- Keeps a motor's rear bearing from moving forward in its end shield when the 15 kg rotor is knocked.
- Datum: front face of the bearing's outer ring, counting forward.
- Ring: 90 mm outside, its face 74 mm inside; a thin fixed shield and the turning parts lie within that.
- Shield: seat 90.02 mm, whose boss ends at 1.75 mm.
- Four M5 screws on 104 mm, at 45°, come through the shield from behind and reach to 10 mm. Once the motor is closed, nobody can reach the front side.
- A 12 mm cable sleeve in the shield opens toward this part, 59 mm above the axis; a plug must pass through it.
- Winding ends begin at 15 mm; keep 3 mm of air to them.
- Dry, greasy air at up to 90 °C. Quantity: 3,000 a year.

Nobody can hold a nut on the inner side, so the plate carries the threads itself: four M5 holes through 5.5 mm of S355, a little more than one screw diameter.

It is cut by laser, and a pilot 89.85 mm across and 2 mm high is then turned on it. The pilot enters the bearing seat and presses on the outer ring. As the boss ends 1.75 mm ahead of the ring, the plate stays 0.25 mm off the boss, and the screws clamp the bearing and not the casting.

The 80 mm bore stays clear of the turning parts. The outside is 118 mm round, cut back by four flats 102 mm apart. A flat leaves 51 mm above the axis, while the sleeve begins at 53 mm; a full round would cover half of it. Zinc plating protects the steel.

CAD program (OpenSCAD, mm):

```openscad
// Bearing retainer. z counts rearward from its front face; the bearing ring's face, the brief's datum, lies at z = 7.5.

$fn = 192;
eps = 0.01;

REAR_BEARING = [40, 90, 23, 15.1, 8];
RETAINER_D = 118;
RETAINER_W = 102;
RETAINER_BORE = 80;
RETAINER_T = 5.5;
RETAINER_PCD = 104;
RETAINER_PILOT_D = REAR_BEARING[1] - 0.15;
RETAINER_PILOT_H = 2;

function polar(r, degrees) = [r * cos(degrees), r * sin(degrees)];

RETAINER_SCREWS = [for (k = [0:3]) polar(RETAINER_PCD / 2, 45 + 90 * k)];
RETAINER_H = RETAINER_T + RETAINER_PILOT_H;
RETAINER_PILOT = [
    [RETAINER_PILOT_D / 2 - 0.3, RETAINER_H],
    [RETAINER_PILOT_D / 2, RETAINER_H - 0.3],
    [RETAINER_PILOT_D / 2, RETAINER_T - eps]
];

// The flats leave a way for the leads.
module retainer_outline() {
    intersection() {
        circle(d = RETAINER_D);
        square(RETAINER_W, center = true);
    }
}

module retainer() {
    difference() {
        union() {
            linear_extrude(RETAINER_T)
                retainer_outline();
            rotate_extrude()
                polygon(concat([[0, RETAINER_H]], RETAINER_PILOT, [[0, RETAINER_T - eps]]));
        }
        translate([0, 0, -eps])
            cylinder(d = RETAINER_BORE, h = RETAINER_H + 2 * eps);
        for (p = RETAINER_SCREWS)
            translate([p[0], p[1], -eps])
                cylinder(r = 2.5, h = RETAINER_H + 2 * eps);  // M5
    }
}

retainer();
```
